In the tail of a drone a motor of 210 g is mounted in a round pod of 45 mm bore, and this part joins the two so that motor and mount come out rearward together. The motor has four M3 threads on a 25 mm circle, a 9 mm boss that stands 0.9 mm proud at the centre of its mounting face, and three leads that leave 14 mm from the axis, midway between those threads, and need 9 mm holes for their grommets; four M3 screws come in radially through the pod, in line with the motor's threads and 3 mm ahead of its mounting face, and 6 mm ahead of that face a shoulder of 39 mm bore stops the part from moving forward. It carries 0.9 N m of torque and about 100 N in a hard landing, must let cooling air through, and is needed 100 times a year.

The radial screws need threads in the rim, so the disc must be thick enough to hold them. I take 6 mm aluminium 6061-T6, which puts the M3 threads in the middle with 1.5 mm of metal on each side. The disc is laser cut, then drilled and tapped in a jig.

Its diameter is 44.8 mm, which slides into the 45 mm pod. The rim threads are 6.5 mm deep and end before the motor's screw holes. Torque puts only 0.9 / 0.0224 = 40 N on the four screws together, and thrust goes straight to the shoulder.

Four 9 mm holes lie 14 mm from the axis: three for the leads and the fourth for air. At least 3.9 mm of metal remains between each of them and the rim. A 10 mm hole in the centre clears the motor's boss.

The part in build123d (millimetres):

```python
"""Firewall. Screwed to the motor on the bench, and to the pod from outside.

The origin is the middle of the motor's mounting face, and z points rearward, to the motor; MOTOR is that face's place in the drone.
"""

from build123d import *

MOTOR_Z = 27
POD_D = 50
POD_BORE = 45
MOTOR_Y = 24
MOTOR_PCD = 25
FIREWALL_T = 6
FIREWALL_D = POD_BORE - 0.2
POD_SCREW_R = POD_D / 2 - 0.2
POD_THREAD = 6.5
LEAD_R, GROMMET = 14, (9, 7, 10.5)  # the phase leads' holes in the firewall; outside, bore and flange of their grommets
CLEAR = {2: 2.4, 3: 3.4, 4: 4.5, 5: 5.5, 6: 6.6, 8: 9}
CORE = {2: 1.6, 3: 2.5, 4: 3.3, 5: 4.2, 6: 5, 8: 6.8}
X = Vector(1, 0, 0)
Y = Vector(0, 1, 0)
LOW = (Align.CENTER, Align.CENTER, Align.MIN)
CUT = Mode.SUBTRACT


def facing(origin, out, across=None):
    """A place whose z axis points out."""
    return Plane(origin, x_dir=across, z_dir=out).location


def spot(frame, *point):
    return (frame * Pos(*point)).position


MOTOR = facing((0, MOTOR_Y, MOTOR_Z), -Y, X)
POD_SCREWS = [MOTOR * Rot(0, 0, 45 + 90 * k) * facing((POD_SCREW_R, 0, -FIREWALL_T / 2), X) for k in range(4)]


def rod(d, start, end, mode=Mode.ADD):
    """A round pin, or with CUT a hole, from one point to another."""
    run = Vector(end) - Vector(start)
    with Locations(facing(start, run)):
        Cylinder(d / 2, run.length, align=LOW, mode=mode)


def firewall_mouths():
    """The threads in its rim, looking outward."""
    return [MOTOR.inverse() * place * Pos(0, 0, FIREWALL_D / 2 - POD_SCREW_R) for place in POD_SCREWS]


with BuildPart() as disc:
    with BuildSketch():
        Circle(FIREWALL_D / 2)
        Circle(5, mode=CUT)
        with PolarLocations(MOTOR_PCD / 2, 4, 45):
            Circle(CLEAR[3] / 2, mode=CUT)
        with PolarLocations(LEAD_R, 4):
            Circle(GROMMET[0] / 2, mode=CUT)  # phase leads and cooling air
    extrude(amount=-FIREWALL_T)
    for mouth in firewall_mouths():
        rod(3, mouth.position, spot(mouth, 0, 0, -POD_THREAD), CUT)
        rod(CORE[3], mouth.position, spot(mouth, 0, 0, (MOTOR_PCD - FIREWALL_D) / 2), CUT)

result = disc.part
```
